The inlet cup of a coolant pump has four side windows, each 40 mm wide and 21 mm high with round ends, and every one needs a screen that keeps out chips over 2 mm and fingers. The cup's wall has an inside diameter of 84.6 mm and is straight from 10 to 46 mm above the pump's lowest point; the windows are centred at 27.5 mm. All four together pass 35 L/min of emulsion, and 32,000 screens are needed a year.

Set inside the wall, the screen can't be knocked off when the pump is lowered into a tank. It is 0.6 mm 304 sheet, perforated and blanked flat, then curved to the wall so that it lies close for spot welding.

Holes of 1.8 mm stop a 2 mm chip. A 3 mm pitch at 60 degrees leaves webs of 1.2 mm, twice the sheet's thickness, which the punches and die can stand. The open share is 33 %, so four windows give about 970 mm² and the coolant enters at 0.6 m/s.

Only the area over the window, with a narrow margin, is perforated. The plain border takes the welds. At 35 mm high the screen stands on the cup's bottom corner at 10 mm and overlaps the window by 7 mm above and below. Its developed length is 54 mm.

The model, in build123d:

```python
"""Side screen. z runs up the cup's axis from the height of the window's centre, 27.5 mm above the pump's lowest point."""

from math import degrees, radians, sin, tan
from build123d import *

STACK_R = 43.5
TAIL = 1
CUP_Z = 2
CUP_CORNER = 8
CUP_T = 1.2
WINDOW_L = 40
WINDOW_H = 21
WINDOW_Z = 27.5
MESH_HOLE, MESH_PITCH = 1.8, 3
SCREEN_T, SCREEN_L = 0.6, 52  # one screen behind each window, standing on the cup's corner
SCREEN_H = 2 * (WINDOW_Z - CUP_Z - CUP_CORNER)


def sheet_section(line, t, bend):
    """Section of sheet t thick along its middle line; bend is the inside radius, or one for each corner."""
    with BuildSketch() as section:
        with BuildLine():
            FilletPolyline(*line, radius=[r + t / 2 for r in bend] if isinstance(bend, tuple) else bend + t / 2)
        trace(line_width=t)
    return section.sketch.clean()


def curved_strip(radius, t, height, angle):
    """Strip curved to a middle radius about z, from the +x axis on, with a short straight tail at each end."""
    corner = Vector(radius, radius * tan(radians(angle / 2)))
    with BuildPart() as strip:
        with BuildSketch():
            add(sheet_section([(radius, -TAIL), corner, Vector(radius, TAIL).rotate(Axis.Z, angle)], t, radius - t / 2))
        extrude(amount=height)
    return strip.part


def mesh(rows):
    """Hole centres of the 60 degree perforation."""
    return [((i + j % 2 / 2) * MESH_PITCH, j * MESH_PITCH * sin(radians(60))) for j in range(-rows, rows + 1) for i in range(-rows, rows + 1)]


def screen_holes():
    straight = (WINDOW_L - WINDOW_H) / 2 + 1
    return [(u, v) for u, v in mesh(8) if Vector(max(abs(u) - straight, 0), v).length < WINDOW_H / 2]


SCREEN_R = STACK_R - CUP_T - SCREEN_T / 2

span = degrees(SCREEN_L / SCREEN_R)
with BuildPart() as screen:
    add(Pos(0, 0, -SCREEN_H / 2) * Rot(0, 0, -span / 2) * curved_strip(SCREEN_R, SCREEN_T, SCREEN_H, span))
    with Locations([Rot(0, 0, degrees(u / SCREEN_R)) * Pos(SCREEN_R, 0, v) * Rot(0, 90, 0) for u, v in screen_holes()]):
        Cylinder(MESH_HOLE / 2, 3 * SCREEN_T, mode=Mode.SUBTRACT)

result = screen.part
```
